Air leaves a robot vacuum's dust bin through a flat outlet and has to reach the eye of the fan behind it. This part roofs that passage.

Datum: the fan's axis and the flat top of the fan's cover, which is ABS and can be shaped to suit you.
- Fan inlet: a hole 26 in diameter, on the axis.
- Bin joint: a foam frame, 59 x 11.5 outside with an opening of 54 x 6.5, needs a firm back. That face lies 38.6 ahead of the axis at the datum and leans back 20° as it rises. The opening runs from 1.1 to 7.6 up. A sill on the cover backs the foam's lower bar.
- Headroom: 11.1, but only 9.2 from 7.6 behind the axis rearward.

The foam presses with 1.3 N. Inside is up to 550 Pa below the room's pressure; about 4 l/s flows. It must be airtight. 50,000 a year.

The passage starts 54 mm wide at the bin and narrows to a round end of radius 15 over the fan's inlet. Its ceiling is 7.6 mm high throughout. The narrowest place is at the edge of the fan's inlet, where 4 l/s through 39.4 × 7.6 mm makes 13 m/s.

The roof is 1.2 mm thick and the sides 1.5, or 1.4 where they slant. Suction bends the roof little: as a strip 54 mm long it sees 0.00055 × 54² / 8 × 6 / 1.2² = 0.8 MPa. Its outside is 8.8 high, which clears the low headroom at the rear.

At the mouth a flange 59.6 wide and 10.1 high backs the foam, cut at the same 20°.

The part is moulded in ABS like the cover, so the two can be welded ultrasonically into an airtight joint. A tongue 0.8 wide runs round the lower edge. Its last 0.3 mm is a ridge that melts first. The cover needs a groove for the tongue along the same line, 1 mm wide and 0.5 deep. On a flat cover the part would stand 0.5 mm higher, at 9.3, and strike the low headroom of 9.2.

CAD program (FreeCAD, mm):

```python
"""Fan duct, drawn on the fan's axis with the bin toward -y. The top of the fan's cover, the brief's datum, lies at z = duct_z.
seal_y alone counts y from the robot's middle, which lies fan_y ahead of the axis."""

import math
import FreeCAD as App
import Part
from FreeCAD import Vector

draft_angle = 0.55
root_r = 0.6
deck = 68
frame_z = 53.4
duct_z = 54.9
duct_top = 62.5
bin_top = 65
duct_half = 27
seal_foot = 55.6
seal_tilt = 20
seal_gap = 2.1
mouth_half = 29.8
weld_bead = 0.3
tongue_h = 0.5
fan_y = 97


def polygon_face(points):
    return Part.Face(Part.makePolygon(points + points[:1]))


def prism(corners, z0, z1, lean=draft_angle):
    """A convex polygon, counterclockwise and true at z0, drawn up to z1 with draft: it narrows on the way."""
    inset = (z1 - z0) * math.tan(math.radians(lean))
    low = [Vector(x, y, z0) for x, y in corners]
    n = len(low)
    # Inward normal of the side that starts at each corner
    normals = []
    for i in range(n):
        side = low[(i + 1) % n] - low[i]
        normals.append(Vector(-side.y / side.Length, side.x / side.Length, 0))
    high = []
    for i in range(n):
        a, b = normals[i - 1], normals[i]
        high.append(low[i] + (a + b) * (inset / (1 + a.dot(b))) + Vector(0, 0, z1 - z0))
    faces = [polygon_face(low), polygon_face(high)]
    for i in range(n):
        j = (i + 1) % n
        faces.append(polygon_face([low[i], low[j], high[j], high[i]]))
    return Part.makeSolid(Part.makeShell(faces))


def block(x0, x1, y0, y1, z0, z1, lean=draft_angle):
    return prism([(x0, y0), (x1, y0), (x1, y1), (x0, y1)], z0, z1, lean)


fan_rim = duct_z - 1.5


def seal_y(z, gap=0.0):
    """The bin's outlet face at height z, or the face that lies gap behind it. It overhangs, so the bin meets the gasket only in its last 2.6 mm down."""
    return seal_foot + (z - frame_z) * math.tan(math.radians(seal_tilt)) + gap / math.cos(math.radians(seal_tilt))


def ahead_of_duct_mouth():
    profile = [(50, frame_z - 1), *[(seal_y(z, seal_gap), z) for z in (frame_z - 1, deck)], (50, deck)]
    return polygon_face([Vector(-40, y - fan_y, z) for y, z in profile]).extrude(Vector(80, 0, 0))


duct_mouth = seal_y(fan_rim, seal_gap) - fan_y


def duct_body(z0, z1, more=0.0, past=0.0, lean=draft_angle, edge=0):
    """The duct's plan, drawn up from z0 to z1. edge: the radius round its top."""
    half, r = duct_half + more, 15 + more
    height = z1 - z0
    if lean:
        drum = Part.makeCone(r, r - height * math.tan(math.radians(lean)), height, Vector(0, 0, z0))
    else:
        drum = Part.makeCylinder(r, height, Vector(0, 0, z0))
    # The drum's seam goes inside the throat
    drum.rotate(Vector(0, 0, 0), Vector(0, 0, 1), -90)
    throat = prism(
        [
            (-half, duct_mouth - past),
            (half, duct_mouth - past),
            (half, duct_mouth + 8),
            (r - 0.5, 0),
            (0.5 - r, 0),
            (-half, duct_mouth + 8),
        ],
        z0, z1, lean,
    )
    body = drum.fuse(throat).removeSplitter()
    if edge:
        body = body.makeFillet(edge, [e for e in body.Edges if e.CenterOfMass.z > z1 - 0.01])
    return body


def duct_seam(width, z0, z1):
    """A band along the middle of the duct's wall, open at its mouth."""
    outer = duct_body(z0, z1, 0.75 + width / 2, -1.4, lean=0)
    inner = duct_body(z0, z1, 0.75 - width / 2, lean=0)
    return outer.cut(inner)


def make_fan_duct():
    p = duct_body(duct_z, duct_top + 1.2, 1.5, edge=root_r + 1.2)
    flange = block(-mouth_half, mouth_half, duct_mouth, duct_mouth + 6, duct_z, bin_top)  # the flange that backs the gasket
    p = p.fuse(flange).removeSplitter()
    p = p.cut(duct_body(duct_z, duct_top, 0, 3, edge=root_r))
    p = p.cut(ahead_of_duct_mouth())
    # Tongue, whose ridge is the energy director
    tongue_z = duct_z - tongue_h - weld_bead
    p = p.fuse(duct_seam(0.8, tongue_z, duct_z)).removeSplitter()
    return p.makeChamfer(weld_bead, [e for e in p.Edges if e.CenterOfMass.z < tongue_z + 0.01])


result = make_fan_duct()
Part.show(result)
```
